Two sliding doors run on a post at each side of a cabinet. Left and right are mirror images; two posts a robot, 6,000 a year. Datum: x outward from the compartment side, y rearward from between the tracks, z from mid-length.

- Length 655, between plates with M4 screws at (3.8, -34) and (12.8, 34).
- Lower door's rail: seat x 5, y -22. Upper door's: x 14, y 22. Both: M3 every 50 mm to z ±150.
- Rail-end buffers, M3: z ±160 lower, ±169 upper.
- End sensors, M3: y -43, z ±162 and ±170; y 43, z ±171 and ±179.
- Belt idlers: M4 screws at y ±60.5, seats x 6 and 15, height adjustable for tension.
- Shelves: M4 screws at y -8, 288.5 and 14.5 below mid-length.
- The side wall's ribs lie at x 28, from y 73 rearward; a 150 N push must be backed there.

Nearly every interface runs along the whole height, so the post is an extrusion in 6063-T6, sawn, drilled and anodised. Milling the two stepped seats from bar would cost far more at 6,000 a year.

The section has two 5 mm thick tracks, stepped by 9 mm and joined by a web. Five millimetres gives M3 ten turns of thread. Beside each rail runs a port with a 3.3 mm core, tapped M4 to 16 mm at both ends. Further out a slot holds a square M4 nut, so an idler slides to tension its belt and is then clamped.

A 2 mm fin reaches out to x 27.7, 0.3 mm short of the side wall's ribs, and backs them when someone pushes.

The shelf holes are drilled at equal distances above and below mid-length, like all the others. Turned end for end, the same post therefore serves the other side.

The part in build123d (millimetres):

```python
"""Front upright. Drilled alike from both ends, so that it serves both sides."""

import math
from build123d import *

CORNER_X, CORNER_Y = 135, 170
BASE_R, CABINET_R, LOWER_DOOR_R = 75, 69, 55
BASE_X, BASE_Y = CORNER_X + BASE_R, CORNER_Y + BASE_R
CABINET_X = CORNER_X + CABINET_R
WALL = 3
PLAY = 0.3  # between mouldings
SILL_Z0 = 246
CLEAR = {3: 3.4, 4: 4.5, 5: 5.5, 6: 6.6, 8: 9}
CORE = {3: 2.5, 4: 3.3, 5: 4.2, 6: 5, 8: 6.8}
FLOOR_T = 4
FLOOR_Z = SILL_Z0
FLOOR_TOP = FLOOR_Z + FLOOR_T
HEAD_Z = 905
UPRIGHT_L, UPRIGHT_Z = HEAD_Z - FLOOR_TOP, (HEAD_Z + FLOOR_TOP) / 2
FRAME_X = 165
SHELF_ZS = (301, 575)
LIP_HOLE = 12
RIB_H = 8
FIN_Y, FIN_T = -17.5, 2
UPPER_STROKE, LOWER_STROKE = 278, 260
TRACK_Y, TRACK_T, TRACK_STEP = -92, 5, 9
SHELF_SCREW_S, RAIL_S, PORT_S, SENSOR_S, PULLEY_S = 8, 22, 34, 43, 60.5  # from TRACK_Y
PORT_RING, PORT_THREAD, NUT_SLOT_H, NUT_LIP = 7.6, 16, 6, 1.8
RAIL_PITCH = 25
RAIL_SPARE = 50
CARRIAGE_W = 27
CARRIAGE_H = 13
CARRIAGE_PITCH = 20
BUFFER_D = 10
SENSOR_REACH = 32
SENSOR_PITCH = 8
YOKE_T, YOKE_LEG_H, DOOR_BOSS, DOOR_SCREW_XS = 3, 56, 3.5, (-115, 0, 115)
DOOR_SCREW_HOLE = 3.8  # for M3, with room for the moulded door's shrinkage
UPPER_YOKE, LOWER_YOKE = (602, 58), (396, 44)  # lower edge at the jamb, inner corner radius
APRON_ZS = (296, 560)
BELT_PITCH = 3
PULLEY_TEETH = 20
PULLEY_R = PULLEY_TEETH * BELT_PITCH / (2 * math.pi)
IDLER_SLEEVE = 14
BELT_X = FRAME_X + NUT_SLOT_H + IDLER_SLEEVE / 2
CLAMP_SCREWS = [(-5.5, -8), (6, 8)]
CUT = Mode.SUBTRACT


def level(z):
    """Sketch in x and y; extrudes upward."""
    return Plane.XY.offset(z)


def frontal(y):
    """Sketch in x and z; extrudes toward -y."""
    return Plane.XZ.offset(-y)


def lateral(x):
    """Sketch in y and z; extrudes toward +x."""
    return Plane.YZ.offset(x)


def four(u, v, about=(0, 0)):
    return [(about[0] + a * u, about[1] + b * v) for a in (-1, 1) for b in (-1, 1)]


def shifted(points, u, v):
    return [(a + u, b + v) for a, b in points]


def outline(plane, corners):
    """A polygon; a third number rounds that corner."""
    flat = [c[:2] for c in corners]
    area = sum(a[0] * b[1] - b[0] * a[1] for a, b in zip(flat, flat[1:] + flat[:1]))
    with BuildSketch(plane) as sketch:
        Polygon(*(flat if area > 0 else flat[::-1]), align=None)
        for u, v, radius in (c for c in corners if len(c) > 2):
            fillet(sketch.vertices().sort_by_distance((u, v, 0))[0], radius)
    return sketch.sketch


def rect(plane, u0, u1, v0, v1, radius=0):
    return pads(plane, [((u0 + u1) / 2, (v0 + v1) / 2)], abs(u1 - u0), abs(v1 - v0), radius)


def pads(plane, points, width, height, radius=0):
    with BuildSketch(plane) as sketch:
        with Locations(*points):
            RectangleRounded(width, height, radius) if radius else Rectangle(width, height)
    return sketch.sketch


def discs(plane, points, diameter):
    with BuildSketch(plane) as sketch:
        with Locations(*points):
            Circle(diameter / 2)
    return sketch.sketch


def beside(before, corner, after, distance):
    """The corner of a line that runs that far to the right of before, corner, after, and 1 if it turns left there."""
    a, b = ((Vector(*q[:2]) - Vector(*p[:2])).normalized() for p, q in ((before, corner), (corner, after)))
    way = (a + b) / (1 + a.dot(b))
    return corner[0] + distance * way.Y, corner[1] - distance * way.X, math.copysign(1, a.cross(b).Z)


def folded(plane, line, thickness, radius=None):
    """The section of folded sheet about its middle line; the inner radius is one thickness unless given."""
    middle = (radius or thickness) + thickness / 2
    past = lambda a, b: (2 * a[0] - b[0], 2 * a[1] - b[1])
    corners = []
    for run in (line, line[::-1]):
        run = [past(run[0], run[1]), *run, past(run[-1], run[-2])]
        side = [beside(*run[k - 1:k + 2], thickness / 2) for k in range(1, len(run) - 1)]
        corners += [side[0][:2], *[(u, v, middle + turn * thickness / 2) for u, v, turn in side[1:-1]], side[-1][:2]]
    return outline(plane, corners)


class Track:
    """Where a door's rail, belt and yoke lie on the right side. way: -1 in front of TRACK_Y, 1 behind it."""

    def __init__(self, name, way, step, stroke, door_radius, yoke, apron=None):
        self.name, self.way, self.step, self.stroke = name, way, step, stroke
        self.seat_x = FRAME_X + TRACK_T + step
        self.yoke_x = self.seat_x + CARRIAGE_H
        self.belt_x = BELT_X + step
        self.port = (FRAME_X + PORT_RING / 2 + step, TRACK_Y + way * PORT_S)
        self.rail_y, self.sensor_y, self.shaft_y = (TRACK_Y + way * s for s in (RAIL_S, SENSOR_S, PULLEY_S))
        self.strand_y = self.shaft_y - way * PULLEY_R
        self.rail_l = stroke + RAIL_SPARE
        self.shut_z = UPRIGHT_Z + way * stroke / 2
        self.rail_zs = [UPRIGHT_Z + 2 * RAIL_PITCH * k for k in range(-3, 4)]
        self.buffer_zs = [UPRIGHT_Z + end * (self.rail_l + BUFFER_D) / 2 for end in (-1, 1)]
        self.sensor_zs = [UPRIGHT_Z + end * (stroke / 2 + SENSOR_REACH) for end in (-1, 1)]
        self.sensor_screw_zs = [z + end * k * SENSOR_PITCH for z, end in zip(self.sensor_zs, (-1, 1)) for k in (0, 1)]
        self.yoke_z, self.yoke_r = yoke
        self.yoke_top = self.shut_z + YOKE_LEG_H / 2
        self.slot_x = self.yoke_x + YOKE_T / 2
        self.boss_y = -CORNER_Y - door_radius + WALL + DOOR_BOSS
        self.band_zs = apron or (self.yoke_z, self.yoke_top)
        self.door_screws = [(x, z) for x in DOOR_SCREW_XS for z in (self.band_zs[0] + 10, self.band_zs[1] - 10)]
        self.carriage_screws = four(CARRIAGE_PITCH / 2, CARRIAGE_PITCH / 2, (self.rail_y, self.shut_z))

    def clamp_screws(self, side):
        return [(self.strand_y + self.way * u, self.shut_z + side * self.way * v) for u, v in CLAMP_SCREWS]


LOWER = Track("lower", -1, 0, LOWER_STROKE, LOWER_DOOR_R, LOWER_YOKE, APRON_ZS)
UPPER = Track("upper", 1, TRACK_STEP, UPPER_STROKE, CABINET_R, UPPER_YOKE)
TRACKS = (LOWER, UPPER)
SIDES = (-1, 1)
SKIN_X = CABINET_X - WALL
JAMB_X = SKIN_X - PLAY


def yoke(track, shoulders=()):
    """Runs round the inside of a door; its legs reach back to the carriages and belts. shoulders: where a taller band steps in to the legs, below and above."""
    x, y = track.yoke_x + YOKE_T / 2, track.boss_y + YOKE_T / 2
    end, leg_z = max(track.rail_y + CARRIAGE_W / 2 + 1, track.strand_y + 11), track.yoke_top - YOKE_LEG_H
    knee = min(track.rail_y - CARRIAGE_W / 2, track.strand_y - 10)
    low, high = track.band_zs
    side_view = [(-BASE_Y, low), *shoulders[:2], (-CORNER_Y + 8, track.yoke_z, 4), (knee, leg_z, 8), (end, leg_z, 4), (end, track.yoke_top, 4), *shoulders[2:], (-BASE_Y, high)]
    with BuildPart() as band:
        extrude(folded(level(low), [(-x, end), (-x, y), (x, y), (x, end)], YOKE_T, track.yoke_r), high - low)
        extrude(outline(lateral(0), side_view), BASE_X, both=True, mode=Mode.INTERSECT)
        extrude(discs(frontal(y), track.door_screws, DOOR_SCREW_HOLE), YOKE_T, both=True, mode=CUT)
        for side in SIDES:
            extrude(discs(lateral(side * x), track.carriage_screws + track.clamp_screws(side), CLEAR[3]), YOKE_T, both=True, mode=CUT)
    return band.part


def upright_section(plane):
    """Two tracks, each with a screw port and a slot for the idler's nut, and a fin that backs the side skin. x = 0 is the inner face, y = 0 is TRACK_Y."""
    fin_x, fin_y = TRACK_STEP + FIN_T / 2, FIN_Y + FIN_T / 2 - TRACK_Y
    with BuildSketch(plane) as section:
        add(folded(Plane.XY, [(fin_x, PULLEY_S + 5), (fin_x, fin_y), (JAMB_X - RIB_H - FRAME_X, fin_y)], FIN_T))
        add(rect(Plane.XY, 0, TRACK_STEP + TRACK_T, -2, 2))
        for track in TRACKS:
            x, slot_y = track.step, track.way * PULLEY_S
            port = [(x + PORT_RING / 2, track.way * PORT_S)]
            add(rect(Plane.XY, x, x + TRACK_T, 0, slot_y))
            add(rect(Plane.XY, x, x + NUT_SLOT_H, slot_y - 6, slot_y + 6, 0.5))
            add(pads(Plane.XY, [(x + PORT_RING / 2 + 0.5, track.way * PORT_S)], PORT_RING - 1, PORT_RING, 2))
            add(discs(Plane.XY, port, CORE[4]), mode=CUT)
            add(rect(Plane.XY, x + 1.5, x + NUT_SLOT_H - NUT_LIP, slot_y - 3.7, slot_y + 3.7), mode=CUT)  # for a DIN 562 M4 nut
            add(rect(Plane.XY, x + 2, x + NUT_SLOT_H, slot_y - 2.2, slot_y + 2.2), mode=CUT)
    return section.sketch


def upright_tapped(track):
    """M3 holes of a track, from the upright's middle."""
    holes = [(track.rail_y, z) for z in track.rail_zs + track.buffer_zs] + [(track.sensor_y, z) for z in track.sensor_screw_zs]
    return shifted(holes, -TRACK_Y, -UPRIGHT_Z)


UPRIGHT_SHELF_HOLES = [(-SHELF_SCREW_S, end * (z - LIP_HOLE - UPRIGHT_Z)) for z in SHELF_ZS for end in SIDES]

with BuildPart() as upright:
    extrude(upright_section(level(0)), UPRIGHT_L / 2, both=True)
    extrude(discs(lateral(0), UPRIGHT_SHELF_HOLES, CLEAR[4]), TRACK_T, mode=CUT)
    for track in TRACKS:
        extrude(discs(lateral(track.step), upright_tapped(track), 3), TRACK_T, mode=CUT)  # M3
    for end in SIDES:
        extrude(discs(level(end * UPRIGHT_L / 2), shifted([t.port for t in TRACKS], -FRAME_X, -TRACK_Y), 4), -end * PORT_THREAD, mode=CUT)  # M4

result = upright.part
```
